- Front half of a rolling gate carriage: a strut between the gate's hinge and the front wheels, which stop against the end wall.
- Datum: middle of the hinge pin; x forward, y across, z up, strut level.
- Hinge pin: 3.97 mm. Gate and links fill it out to y = ±14.9 mm; its E-rings sit at ±19 mm.
- Front axle at x = 35.2, z = 0. Wheels start at y = ±29.4 mm on pins with 4.02 mm shanks.
- The gate's flat back lies 4.85 mm above the hinge. Lowered, it rests on this part; lifted, it stays level while the strut tilts 2.85 degrees.
- A spring at the hinge, within y = ±4 mm, bears on the bar's lower back edge, 12 mm ahead.
- Valve open: the 38.1 mm bore begins at x = 37.6 mm and must stay clear.
- Rear half's arms reach x = 4.5 mm beyond y = ±23.3 mm.
- Rear half's lugs lie under the hinge eyes, at y = ±14.9 to ±18.9 mm. Valve open, they reach forward to x = -2.1 mm and up to z = -2.25 mm, with a 2 mm chamfer on that edge.
- Load: 260 N along x.
- In vacuum, baked at 200 °C; 400 a year.

The open bore shapes this part. The wheel arms need to reach x = 40.2 mm, 2.6 mm past the bore's near edge. A solid front would stick into it, so I leave the middle open. The arms stand at y = 23.3 mm and beyond, outside the bore's 19 mm radius.

A bar 12 mm long joins the arms to two hinge eyes, each 4 mm wide, just outside the gate links. The load is only 260 / 2 = 130 N a side, so room sets the sizes.

I mill it in one piece from 304 and ream the hinge holes in line. The arms are 6 mm wide to grip the pressed axle pins.

The bar's top is level with the gate's back and carries it when lowered. The eyes are 0.7 mm lower. At full height their tips would rise 0.17 mm into the gate as the strut tilts. Each tip has a 2 mm chamfer underneath to clear the rear half's lugs. A square tip would run 0.5 mm into them when the gate is lowered.

CAD program (CadQuery, mm):

```python
"""Fore carriage. A strut from the front wheels to the gate's hinge; the lowered gate rests on its bar."""

import cadquery as cq

CASE_L, CASE_W, CASE_H, WALL = 177, 80, 25, 2.5
CASE_SOCKET = 2
FLANGE_T = 10
INNER_W, INNER_H = CASE_W - 2 * WALL, CASE_H - 2 * WALL
CASE_X = FLANGE_T - CASE_SOCKET
END_X = CASE_X + CASE_L
PORT_X = 140
MID_Z = 43
EYE_D = 4
LINK_W = 10
LINK_T = 4
UPPER_T = 2.5
SHEET_PLAY = 0.2
SLOT = LINK_T + 2 * SHEET_PLAY
FORK = SLOT + 2 * UPPER_T
GATE_T = 3.5
GATE_GAP = 0.05
WHEEL_D = 19.7
WHEEL_W = 8
SIDE_GAP = 0.1
END_PLAY = 0.1
EYE_R = 3.5
EYE_CHAMFER = 2
ARM_W = 6
EYE_W = 4
BAR_FROM, BAR_TO, EYE_RELIEF = 12, 24, 0.7
CORNER_R = 3.5
ARM_OUT = INNER_W / 2 - SIDE_GAP - WHEEL_W - END_PLAY
ARM_IN = ARM_OUT - ARM_W
EYE_OUT = ARM_IN - SLOT
AXLE_Z = (WHEEL_D - INNER_H) / 2
BOSS_H = FORK / 2 - AXLE_Z
HINGE = cq.Vector(PORT_X, 0, MID_Z + INNER_H / 2 - GATE_GAP - GATE_T - BOSS_H)
FRONT_AXLE = cq.Vector(END_X - WHEEL_D / 2, 0, MID_Z + AXLE_Z)
FORE_L = (FRONT_AXLE - HINGE).Length

nose, eye_in = FORE_L + LINK_W / 2, EYE_OUT - EYE_W

fore = (
    cq.Workplane("XY", origin=(0, 0, -EYE_R))
    .polyline([(BAR_TO, 0), (BAR_TO, ARM_IN), (nose, ARM_IN), (nose, ARM_OUT), (BAR_FROM, ARM_OUT),
               (BAR_FROM, EYE_OUT), (-EYE_R, EYE_OUT), (-EYE_R, eye_in), (BAR_FROM, eye_in), (BAR_FROM, 0)])
    .close()
    .extrude(EYE_R + BOSS_H)
    .edges("|Z")
    .edges(cq.selectors.BoxSelector((0, 1, -EYE_R), (FORE_L, ARM_OUT - 1, BOSS_H)))
    .fillet(CORNER_R)
    .mirror("XZ", union=True)
)
fore = fore.edges("<X").edges("<Z").chamfer(EYE_CHAMFER)

relief = (
    cq.Workplane("XY", origin=(0, 0, BOSS_H - EYE_RELIEF))
    .box(4 * EYE_R, 2 * ARM_OUT, EYE_RELIEF, centered=(True, True, False))
)
bores = (
    cq.Workplane("XZ")
    .pushPoints([(0, 0), (FORE_L, 0)])
    .circle(EYE_D / 2)
    .extrude(ARM_OUT + 1, both=True)
)

result = fore.cut(relief).cut(bores)
```
